A drone's outer arm folds down about a hinge under its tube, and this hand-operated piece holds the joint shut against about 1.1 kN of pull from landing shocks; it must snap home by itself as the arm is raised. From the tube's axis in the joint face, with x outward and z up, it turns on a 5 mm pin at (8, 39) in the outer half and holds a 6 mm catch pin at (-66, 40) on the inner half. The catch pin is eccentric by 0.6 mm: it is turned to take up tolerance and wear, then locked. Both halves have an 18 mm wide crest, the inner one topping out at z = 48; an 8 mm spring at x = 25 pushes up to z = 49, a 5 mm safety pin crosses at (-53, 41.5), and the pins suit a 28 mm grip. Expect dust, spray and 480 pieces a year.

The piece straddles both crests as an inverted channel: 28 mm wide outside and 18.6 mm inside, with 0.3 mm of play a side. Its 6 mm roof rests on the inner crest when shut. The spring sits in a shallow seat behind the pivot, lifts the tail and so presses the hook down.

A 30 degree ramp under the nose rides over the catch pin. Behind it the jaw slopes by 4 degrees, which draws the joint tight. Its tangent, 0.07, is below the usual friction of metal on metal, so the pull doesn't drive it open. The safety pin's hole lines up only when the hook is home.

The pull runs about 10 mm below the middle of the waist's section. At 1.1 kN, bending and tension there come to about 55 MPa. I choose 7075-T6 less for strength than for a hard base under 30 µm of hard anodising, since the jaw slides on steel. The channel is milled first, then the outline from both sides.

The part in build123d (millimetres):

```python
"""Latch lever."""

from math import cos, radians, tan
from typing import NamedTuple
from build123d import *

Y = Vector(0, 1, 0)
Z = Vector(0, 0, 1)
STANDING = (Align.CENTER, Align.CENTER, Align.MIN)
PITCH = {3: 0.5, 4: 0.7, 5: 0.8, 6: 1.0, 8: 1.25, 10: 1.5}


class Bore(NamedTuple):
    """A hole. kind: "drill", "ream", "flat" (flat floor), "sink" (countersunk), "tap" (through) or "blind" (tapped)."""
    at: tuple
    along: Vector
    d: float
    depth: float
    kind: str = "drill"


def both(size):
    return (size, -size)


CATCH = (-66, 40)
CATCH_D = 6
CATCH_TOP = 48
SAFETY = (-53, 41.5)
SAFETY_D = 5
PIVOT = (8, 39)
PIVOT_D = 5
LEVER_HALF, LEVER_GAP, LEVER_PLATE, LEVER_NOSE, LEVER_TAIL, LEVER_BLEND = 14, 18.6, 6, -94, 32, 3.5
LEVER_WAIST, HOOK_TIP, HOOK_RAMP, HOOK_WEDGE = 44, 33, 30, 4
SPRING_X = 25
SPRING_D = 8
SPRING_SEAT = 1


def drill(bores):
    for b in bores:
        with Locations(Plane(b.at, z_dir=b.along)):
            Cylinder(b.d / 2, b.depth, align=STANDING, mode=Mode.SUBTRACT)
            if b.kind == "blind":
                Cylinder((b.d - PITCH[b.d]) / 2, b.depth + 3 * PITCH[b.d], align=STANDING, mode=Mode.SUBTRACT)
            if b.kind == "sink":
                Cone(sink_d(b) / 2, 0, sink_d(b) / 2, align=STANDING, mode=Mode.SUBTRACT)


def sink_d(bore):
    return round(2.24 * int(bore.d), 2)  # ISO 10642


def block(xs, ys, zs, r=0, mode=Mode.ADD):
    with BuildSketch(Plane.XY.offset(min(zs))) as plan, Locations((sum(xs) / 2, sum(ys) / 2)):
        size = abs(xs[1] - xs[0]), abs(ys[1] - ys[0])
        RectangleRounded(*size, r) if r else Rectangle(*size)
    extrude(plan.sketch, abs(zs[1] - zs[0]), mode=mode)


def outline(points, mode=Mode.ADD):
    area = sum(a[0] * b[1] - b[0] * a[1] for a, b in zip(points, [*points[1:], points[0]]))
    Polygon(*(points if area > 0 else points[::-1]), align=None, mode=mode)


def round_corners(sketch, points, r):
    fillet([sketch.vertices().sort_by_distance((*p, 0))[0] for p in points], r)


def through(points, d, z, depth, kind="drill"):
    """Holes that go down from height z, or up if depth is negative."""
    return [Bore((x, y, z), -Z if depth > 0 else Z, d, abs(depth), kind) for x, y in points]


LEVER_BORES = [Bore((PIVOT[0], LEVER_HALF, PIVOT[1]), -Y, PIVOT_D, 2 * LEVER_HALF, "ream"), Bore((SAFETY[0], LEVER_HALF, SAFETY[1]), -Y, SAFETY_D + 0.1, 2 * LEVER_HALF)]
LEVER_SEAT = through([(SPRING_X, 0)], SPRING_D + 2, CATCH_TOP, -SPRING_SEAT, "flat")

top, wedge = CATCH_TOP + LEVER_PLATE, radians(HOOK_WEDGE)
tip, throat = ((CATCH[0] - CATCH_D / 2 / cos(wedge) + (z - CATCH[1]) * tan(wedge), z) for z in (HOOK_TIP, LEVER_WAIST))
nose = [(LEVER_NOSE, top), (LEVER_NOSE, HOOK_TIP + (tip[0] - 3 - LEVER_NOSE) * tan(radians(HOOK_RAMP))), (tip[0] - 3, HOOK_TIP), tip]
belly = [throat, (SAFETY[0] - 8, LEVER_WAIST), (SAFETY[0] - 5, SAFETY[1] - 5), (SAFETY[0] + 4, SAFETY[1] - 5), (SAFETY[0] + 12, LEVER_WAIST - 1),
         (PIVOT[0] - 22, LEVER_WAIST - 2), (PIVOT[0] - 7, HOOK_TIP), (PIVOT[0] + 5, HOOK_TIP)]
with BuildPart() as p:
    with BuildSketch(Plane.XZ) as side:
        outline([*nose, *belly, (LEVER_TAIL, CATCH_TOP - 1), (LEVER_TAIL, top)])
        round_corners(side, belly, LEVER_BLEND)
        round_corners(side, [*nose, (LEVER_TAIL, top)], 1.5)
    extrude(amount=LEVER_HALF, both=True)
    block(both(120), both(LEVER_GAP / 2), (0, CATCH_TOP), mode=Mode.SUBTRACT)
    drill(LEVER_BORES + LEVER_SEAT)

result = p.part
```
